In the roller drive of a robot vacuum, this part takes power from a toothed belt and passes it to an acetal gear on the roller; 40,000 are needed a year. It turns on a fixed 3 mm steel pin between walls 13 mm apart, in a round space of 14.4 mm radius; measured from the inner wall, the roller's gear (28 teeth, module 0.6, shifted by -0.3, centre 12 mm away) lies from 0.4 to 4 mm, and the 5 mm wide 2GT belt, 116 mm long, from 6 to 11 mm, coming from a 15-tooth pulley 29.4 mm away. It runs at about 2,660 rpm, and the roller may stall at 0.11 N m.

The belt's length and centre distance call for 40 pulley teeth, and the 12 mm gear distance for 12 gear teeth. Moulded as one piece, the two can't slip on each other. PA6 runs well against the acetal gear.

- At a stall the teeth carry 0.11/0.0084 = 13 N. Over 3.6 mm of face that is 13/(3.6 x 0.6 x 0.3) = 20 MPa, which nylon bears.
- The gear is shifted by +0.3 to thicken the roots of its few teeth. It leaves about 1.5 mm round the 3.1 mm bore.
- A 1.2 mm flange between gear and pulley keeps the belt off the gear. At 13.7 mm radius it still clears the case.
- The pulley is cored from its open end, down to a 2 mm web, so that it cools evenly and stays round.
- The hub is 12.6 mm long, which leaves 0.2 mm of play at each end.

The part in CadQuery (millimetres):

```python
"""Counter pulley, gear end down; the inner wall that the brief measures from is at z = 2."""

import math
import cadquery as cq

THIN = 2
SHIFT, BACKLASH, END_PLAY = 0.3, 0.05, 0.2  # profile shift of the pinions; play of each gear's teeth and ends
ROLLER_STAGE = (0.6, 12, 28)
PULLEYS = (15, 40)
BELT_PITCH = 2
BELT_W = (8, 13)
GROOVE = (0.76, 0.56, 0.66)
DRIVE_H = 15
COUNTER_PIN = (3, 18)


def polar(r, degrees, about=(0, 0)):
    return (about[0] + r * math.cos(math.radians(degrees)), about[1] + r * math.sin(math.radians(degrees)))


def teeth(module, count, shift, z):
    """A spur gear's outline at height z, 20 degrees, with a tooth along +x."""
    pitch, angle = module * count / 2, math.radians(20)
    base, tip, root = pitch * math.cos(angle), pitch + module * (1 + shift), pitch - module * (1.25 - shift)
    involute = lambda a: math.tan(a) - a
    half = lambda r: math.degrees((math.pi / 2 + 2 * shift * math.tan(angle)) / count - BACKLASH / 2 / pitch + involute(angle) - involute(math.acos(min(base / r, 1))))
    middle = (base + tip) / 2
    gear = cq.Workplane("XY", origin=(0, 0, z)).moveTo(*polar(root, -half(base)))
    for k in range(count):
        at = 360 * k / count
        gear = (
            gear.lineTo(*polar(base, at - half(base)))
            .threePointArc(polar(middle, at - half(middle)), polar(tip, at - half(tip)))
            .lineTo(*polar(tip, at + half(tip)))
            .threePointArc(polar(middle, at + half(middle)), polar(base, at + half(base)))
            .lineTo(*polar(root, at + half(base)))
            .lineTo(*polar(root, at + 360 / count - half(base)))
        )
    return gear.close()


def pulley_r(count):
    """Outside radius of a 2GT pulley."""
    return count * BELT_PITCH / 2 / math.pi - 0.25


def pulley_teeth(count, z):
    """A 2GT pulley's outline at height z, with a groove along +x."""
    r, (depth, flank, lip) = pulley_r(count), GROOVE
    half = math.degrees(math.asin(lip / r))
    belt = cq.Workplane("XY", origin=(0, 0, z)).moveTo(*polar(r, -half))
    for at in (360 * k / count for k in range(count)):
        sides = [polar(way * flank, at + 90, polar(r - depth + flank, at)) for way in (-1, 1)]
        belt = (
            belt.lineTo(*sides[0])
            .threePointArc(polar(r - depth, at), sides[1])
            .lineTo(*polar(r, at + half))
            .threePointArc(polar(r, at + 180 / count), polar(r, at + 360 / count - half))
        )
    return belt.close()


def turned(profile):
    """Revolves corners (r, z) about z."""
    return cq.Workplane("XZ").polyline(profile).close().revolve(360, (0, 0), (0, 1))


module, count, _ = ROLLER_STAGE
r = pulley_r(PULLEYS[1])
top, bottom = DRIVE_H - END_PLAY, THIN + END_PLAY
bore_r, lead = (COUNTER_PIN[0] + 0.1) / 2, 0.2

gear = teeth(module, count, SHIFT, 2.4).extrude(6.6 - 2.4)
flange = cq.Workplane("XY", origin=(0, 0, 6.6)).circle(r + 1.2).extrude(BELT_W[0] - 0.2 - 6.6)
belt = pulley_teeth(PULLEYS[1], BELT_W[0] - 0.2).extrude(BELT_W[1] + 0.4 - (BELT_W[0] - 0.2))
recess = turned([(3.3, 8.6), (r - 2.4, 8.6), (r - 2.2, DRIVE_H), (3.1, DRIVE_H)])
hub = turned([(0, bottom), (2.9, bottom), (2.9, top), (0, top)])
bore = turned([(0, top), (bore_r + lead, top), (bore_r, top - lead), (bore_r, THIN), (0, THIN)])

result = gear.union(flange).union(belt).cut(recess).union(hub).cut(bore)
```
